The nested rails of a lifting mast run on rollers, and something has to take the side thrust between them. Design the piece that sits on the end of each roller's fixed stub axle, holds the roller on, and slides on the web of the rail opposite.

The datum is the outer face of the roller's inner ring. That ring has a 35 mm bore and is 48 mm outside; the outer ring beyond it turns. The stub ends 1.2 mm below the datum and has an M8 thread in its centre. The steel web is 7.0 mm from the datum, and we want 0.3 mm of play; shims under the roller correct the welding. Side thrust reaches about 2 kN with the truck across a 3 % slope, and sliding speed is 60 mm/s. Access is poor once the mast is together. Eight per truck, 160 a year.

The pad rubs on a steel rail that is dear to replace, so it should be the softer partner and survive with little grease: phosphor bronze. Being round, it is turned, drilled and countersunk from bar.

Thickness follows from the gap: 7.0 − 0.3 = 6.7 mm. The diameter is 46 mm, which clamps the inner ring but stays 1 mm per side inside its edge, so it can't touch the turning ring. A countersunk M8 screw holds it. The countersink is cut deeper than the head needs, so the head lies 0.5 mm under the rubbing face and steel doesn't meet steel until the pad has worn that far.

A 1 mm chamfer round the rubbing face helps it ride over weld spatter and paint edges. About 1,240 mm² of face remains, so 2 kN gives 1.6 MPa, a light load for bronze at this speed.

CAD program (FreeCAD, mm):

```python
"""Thrust pad."""

import FreeCAD as App
import Part
from FreeCAD import Vector

CLEAR = {3: 3.4, 4: 4.5, 5: 5.5, 6: 6.6, 8: 9, 10: 11, 12: 13.5, 16: 17.5, 20: 22}  # ISO 273 medium
LEAD = 1
RAIL = (103, 40, 12)  # depth, width and wall of the channel; a rolled mast profile
OUTER_Y = 264
INNER_Y = 220
ROLLER, ROLLER_PLAY = (35, 78, 22), 0.3  # 1 mm of play in its track, and this much sideways
STUB_SHOULDER = (46, 2)
SHIM = (35, 45, 1)  # DIN 988; 0 to 2 mm of them set the side play
ROLLER_SEAT = STUB_SHOULDER[1] + SHIM[2]
ROLLER_ROOM = OUTER_Y - RAIL[2] - INNER_Y
PAD_H, PAD_SUNK = ROLLER_ROOM - ROLLER_SEAT - ROLLER[2] - ROLLER_PLAY, 0.5


def turn(profile):
    """Revolves corners (radius, z) about z."""
    points = [Vector(radius, 0, z) for radius, z in profile]
    face = Part.Face(Part.makePolygon(points + points[:1]))
    return face.revolve(Vector(0, 0, 0), Vector(0, 0, 1), 360)


diameter = STUB_SHOULDER[0]
thickness = PAD_H
size = 8
sunk = PAD_SUNK

r, mouth, bore = diameter / 2, 1.12 * size + sunk, CLEAR[size] / 2
disc = turn([(bore, 0), (r, 0), (r, thickness - LEAD), (r - LEAD, thickness), (mouth, thickness), (bore, thickness - mouth + bore)])

result = disc
Part.show(result)
```
